This is the long rear rail of a dining table's frame, between two legs 1,240 mm apart. One per table makes 300 a year.

Sizes are in mm from mid-length (x, positive to the leaf end) and down from the top edge.

- Legs: 8 mm dowel holes, 16 deep, at 20 and 60 down, 10 in from the outer face.
- Blocks, 50 x 40 x 80, inside each end: 4 mm screws at x ±595, 12 and 68 down.
- Runner, 45 high, inside: 4.5 mm screws at x ±192, ±256 and ±513, 22.5 down.
- Two cross bearers, 16 thick, undersides 80 down: 8 mm dowels entering 12, at x −166, −134, 384 and 416, 72 down.
- Leaf peg, 8 mm, dropping 12 into the top edge at x 400, 10 in from the outer face, placed by hand.

The runner presses down with up to about 515 N. Chair arms pass 102 below the top edge. The outer face shows.

The bearers' undersides lie 80 mm below the top edge, so the apron is 80 mm deep and hides them. Chair arms still pass with 22 mm to spare.

Thickness follows from the holes, which must not break through the face that shows. At 20 mm, the 15 mm screw pilots leave 5 mm of wood and the 13 mm bearer dowel holes leave 7 mm. The leg dowels run in the middle of the thickness.

The leaf peg gets a 9 mm hole, 15 mm deep, so it neither binds nor bottoms. A countersink 14 mm across leads it in and leaves 3 mm of edge on each side.

The section is plain oak with 1.5 mm rounded edges, so it can be moulded in lengths, sawn square and oiled. Every hole is drilled in a jig, which keeps the runner screws in line.

The model, in FreeCAD:

```python
"""Back apron. The origin is at mid-length on the inner face, 40 mm below the top edge; y runs to the outer face and z up."""

import FreeCAD as App
import Part
from FreeCAD import Vector

LENGTH = 1400
HEIGHT = 750
PANEL_T = 20
LEAF_W = 600
GAP = 8  # between top and frame
TOP_Z = HEIGHT - PANEL_T
FRAME_Z = TOP_Z - GAP
LAID_X = (LENGTH - LEAF_W) / 2  # middle of the leaf in use
LEG = 80
APRON_T, APRON_H, APRON_R = 20, 80, 1.5
LONG_L = LENGTH - 2 * LEG
APRON_Z = FRAME_Z - APRON_H / 2
BLOCK_L = 50
BLOCK_SCREW_Z = (-28, 28)
BLOCK_PILOT = 2.8
DOWEL_D, DOWEL_L, DOWEL_Z = 8, 30, (-20, 20)
DOWEL_DEPTH = DOWEL_L / 2 + 1
BEARER_X = (-150, LAID_X)
BEARER_T = 16
BEARER_Z = FRAME_Z - APRON_H + BEARER_T / 2
BEARER_DOWELS = (-16, 16)
BEARER_DOWEL_IN = 12  # into the apron
PEG_HOLE = 9
PEG_SINK = 14
PEG_DEPTH = 15
RAIL_H = 45
RAIL_Z = FRAME_Z - RAIL_H / 2
RAIL_SCREWS = (-513, -256, -192, 192, 256, 513)
SCREW_PILOT = 3.2
PILOT_DEPTH = 15

X, Y, Z = Vector(1, 0, 0), Vector(0, 1, 0), Vector(0, 0, 1)

block_screws = [(end * (LONG_L - BLOCK_L) / 2, z) for end in (-1, 1) for z in BLOCK_SCREW_Z]
rail_screws = [(x, RAIL_Z - APRON_Z) for x in RAIL_SCREWS]
bearer_dowels = [(x + dx, BEARER_Z - APRON_Z) for x in BEARER_X for dx in BEARER_DOWELS]

rail = Part.makeBox(LONG_L, APRON_T, APRON_H, Vector(-LONG_L / 2, 0, -APRON_H / 2))
long_edges = [e for e in rail.Edges if e.BoundBox.XLength > LONG_L / 2]
rail = rail.makeFillet(APRON_R, long_edges)

holes = []
for z in DOWEL_Z:
    holes.append(Part.makeCylinder(DOWEL_D / 2, DOWEL_DEPTH, Vector(-LONG_L / 2, APRON_T / 2, z), X))
    holes.append(Part.makeCylinder(DOWEL_D / 2, DOWEL_DEPTH, Vector(LONG_L / 2, APRON_T / 2, z), -X))

for points, diameter, depth in (
    (block_screws, BLOCK_PILOT, PILOT_DEPTH),
    (rail_screws, SCREW_PILOT, PILOT_DEPTH),
    (bearer_dowels, DOWEL_D, BEARER_DOWEL_IN + 1),
):
    for x, z in points:
        holes.append(Part.makeCylinder(diameter / 2, depth, Vector(x, 0, z), Y))

peg = Vector(LAID_X, APRON_T / 2, APRON_H / 2)
sink_depth = (PEG_SINK - PEG_HOLE) / 2  # 90 degree countersink
peg_hole = Part.makeCylinder(PEG_HOLE / 2, PEG_DEPTH, peg, -Z)
peg_sink = Part.makeCone(PEG_SINK / 2, PEG_HOLE / 2, sink_depth, peg, -Z)
holes.append(peg_hole.fuse(peg_sink).removeSplitter())

rail = rail.cut(holes)

result = rail
Part.show(result)
```
